On a spraying drone the full tank and the battery, 93 N together, hang from four upright legs by this part, one at each leg. The leg is an 18 mm aluminium tube. The tank's ear has a flat underside with an M5 threaded insert, 36 mm from the leg's axis toward the drone's centre. The leg starts to bend outward 10.6 below that underside. A landing at 3 g loads each part with 70 N. It has to go on over the leg's straight end and hold without marking the tube, and a dealer must be able to remove it with a hex key. It is splashed with fertiliser. The yearly need is 1,200.

A ring that is slit and pinched holds a tube without drilling it. The bore is drawn at 18.05, which slides only over a leg of true size. Drawn tube may be 0.1 over, so the bore can be 0.05 too small, and anodising tightens it further. It must be opened to 18.2 before the part is made; on an 18.0 leg the pinching then closes the slit by about 0.6 at the bore. The ring is 22 across.

From it a tab, 10 wide, reaches 36 to a 5.5 hole for the M5 screw. A 2 mm slit starts in the bore, runs along the tab and turns out to the side. That frees a jaw 4 thick, which an M3 screw pulls toward the tab. The tab loses only 2 mm of its width and carries the tank.

At 3 g the tab is bent by 70 N x 27 mm = 1.9 N m where it leaves the tube. Its section there is 8 wide and 10 high, 133 mm³, which gives 14 MPa. Thickness is 10, just under the 10.6 that is free above the leg's bend.

7075 suits the thin jaw and ring. The flat shape is milled from plate in one profile, then cross drilled in a jig and anodised.

The model, in CadQuery:

```python
"""Tank bracket. A slit ring on the leg; its tab carries one ear of the tank.

The leg's axis is z, and the drone's centre lies toward -x. z = 0 is the underside; the ear rests on the top.
"""

import cadquery as cq

M3_CLEAR = 3.4
M5_CLEAR = 5.5
LEG_D = 18
BRACKET_T, BRACKET_D, BRACKET_REACH, BRACKET_TAB_W, BRACKET_BLEND = 10, 22, 36, 10, 3
BRACKET_SLIT_W, BRACKET_JAW_T, BRACKET_JAW_L, BRACKET_SCREW_X, BRACKET_PLAY = 2, 4, 19, -14, 0.05
BRACKET_JAW_Y, BRACKET_SLIT_Y = BRACKET_TAB_W / 2 + BRACKET_JAW_T, (BRACKET_TAB_W - BRACKET_SLIT_W) / 2
BRACKET_SLIT_L = BRACKET_JAW_L + BRACKET_SLIT_W / 2


def nearest_edge(x, y):
    """Selects the upright edge that lies nearest to this point."""
    return cq.selectors.NearestToPointSelector((x, y, BRACKET_T / 2))


def bracket_body():
    ring = cq.Workplane("XY").circle(BRACKET_D / 2).extrude(BRACKET_T)
    tab = (
        cq.Workplane("XY")
        .center(-BRACKET_REACH / 2, 0)
        .slot2D(BRACKET_REACH + BRACKET_TAB_W, BRACKET_TAB_W)
        .extrude(BRACKET_T)
    )
    jaw = cq.Workplane("XY").box(BRACKET_JAW_L, BRACKET_JAW_Y, BRACKET_T, centered=False).translate((-BRACKET_JAW_L, 0, 0))
    return (
        ring.union(tab)
        .union(jaw)
        .edges(nearest_edge(-BRACKET_D / 2, -BRACKET_TAB_W / 2) + nearest_edge(-BRACKET_D / 3, BRACKET_JAW_Y))
        .fillet(BRACKET_BLEND)
    )


leg_bore = cq.Workplane("XY").circle((LEG_D + BRACKET_PLAY) / 2).extrude(BRACKET_T)
ear_hole = cq.Workplane("XY").center(-BRACKET_REACH, 0).circle(M5_CLEAR / 2).extrude(BRACKET_T)

slit = (
    cq.Workplane("XY")
    .center(-BRACKET_SLIT_L / 2, BRACKET_SLIT_Y)
    .slot2D(BRACKET_SLIT_L + BRACKET_SLIT_W, BRACKET_SLIT_W)
    .extrude(BRACKET_T)
)
slit_exit = (
    cq.Workplane("XY")
    .center(-BRACKET_SLIT_L, BRACKET_SLIT_Y)
    .rect(BRACKET_SLIT_W, BRACKET_JAW_Y, centered=(True, False))
    .extrude(BRACKET_T)
)

screw_plane = cq.Workplane("ZX", origin=(BRACKET_SCREW_X, BRACKET_SLIT_Y, BRACKET_T / 2))
screw_thread = screw_plane.circle(1.5).extrude(BRACKET_D / 2, both=True)
screw_clearance = (
    cq.Workplane("ZX", origin=(BRACKET_SCREW_X, BRACKET_SLIT_Y, BRACKET_T / 2))
    .circle(M3_CLEAR / 2)
    .extrude(BRACKET_D)
)

result = (
    bracket_body()
    .cut(leg_bore)
    .cut(ear_hole)
    .cut(slit)
    .cut(slit_exit)
    .cut(screw_thread)
    .cut(screw_clearance)
)
```
